A U-shaped magnet core, 22 mm thick, is split through the middle of its yoke by a 0.1 mm brass shim. One plate on each face must tie the halves together and press their thin sheets tight.

Sizes from the split and the core's underside:
- Core: 65 mm wide over its legs and 48.5 mm high; legs 21 mm wide, yoke 21 mm high.
- Rivets: 4 mm, at 6.5 and 22 mm to each side, 10.5 mm up, and at 22 mm to each side, 37.5 mm up. Their heads are 1.3 mm high.
- Coil: surrounds one leg from 23.5 mm up; its opening measures 29 mm across the stack.
- Shading rings: they overhang both faces from 46 mm up.
- Shim: it has ears 1.9 mm high at the yoke's upper and lower edges, which the plates must trap.
- Little flux may bypass the shim.
- The armature's blows come 300 times an hour; 24,000 plates are needed a year.

The plate is a U like the core's face, stamped from 1 mm mild steel and zinc-plated. It is symmetrical, so the same piece fits both faces.

Each half is held by three rivets that do not lie in one line, so the halves cannot turn against each other under the blows. The legs run up to 45 mm, 1 mm short of the shading rings. The sheets are thus clamped almost to their ends.

Thickness is a compromise with the coil. Stack, two plates and rivet heads measure 22 + 2 + 2.6 = 26.6 mm in an opening of 29. Plates of 2 mm would leave only 0.2 mm a side.

Thin plates also help the magnet. Being steel, they bridge the shim, but with 2 x 17 x 1 = 34 mm² against the core's 462.

Across the yoke the plate is 17 mm high, 2 mm short at top and bottom. The shim's ears hook over those edges.

The part in FreeCAD (millimetres):

```python
"""Core plate. X counts from the split, Y from the underside of the bar that carries the magnet, 16.5 mm below the core's underside."""

import FreeCAD as App
import Part
from FreeCAD import Vector

BAR_T = 10
RIVET_HOLE = 4.1
CHANNEL_T = 3
PAD_T = 3.5
LEG, LEGS_Y, POLE_Z = 21, (-86, -42), 65  # the legs' width and front faces
CORE_Y = (sum(LEGS_Y) + LEG) / 2
CORE_Z = BAR_T + CHANNEL_T + PAD_T
CORE_RIVETS = [(6.5, CORE_Z + LEG / 2), (22, CORE_Z + LEG / 2), (22, 54)]  # from the core's middle
CORE_PLATE_T = 1
SLOT_DEPTH = 2.5
SIDES = (-1, 1)


def mirrored(half):
    """The corners of a symmetric outline from those on the +x side."""
    return half + [(-x, *rest) for x, *rest in reversed(half) if x]


CORE_REACH = CORE_Y - LEGS_Y[0]  # from the core's middle to the outside of a leg
RING_Z = POLE_Z - SLOT_DEPTH
SHIM_EAR = 2


def core_plate():
    """Ties the halves of the core together, and clamps their sheets up to the shading rings."""
    inner, top = CORE_REACH - LEG + 1, RING_Z - 1
    half = [(CORE_REACH - 1, CORE_Z + SHIM_EAR, 2), (CORE_REACH - 1, top, 2), (inner, top, 2), (inner, CORE_Z + LEG - SHIM_EAR, 3)]
    corners = mirrored(half)

    points = [Vector(x, y, 0) for x, y, radius in corners]
    plate = Part.Face(Part.makePolygon(points + points[:1])).extrude(Vector(0, 0, CORE_PLATE_T))
    for x, y, radius in corners:
        middle = Vector(x, y, CORE_PLATE_T / 2)
        plate = plate.makeFillet(radius, [e for e in plate.Edges if e.CenterOfMass.distanceToPoint(middle) < 0.001])

    holes = [Part.makeCylinder(RIVET_HOLE / 2, CORE_PLATE_T + 2, Vector(s * y, z, -1)) for y, z in CORE_RIVETS for s in SIDES]
    return plate.cut(holes)


result = core_plate()
Part.show(result)
```
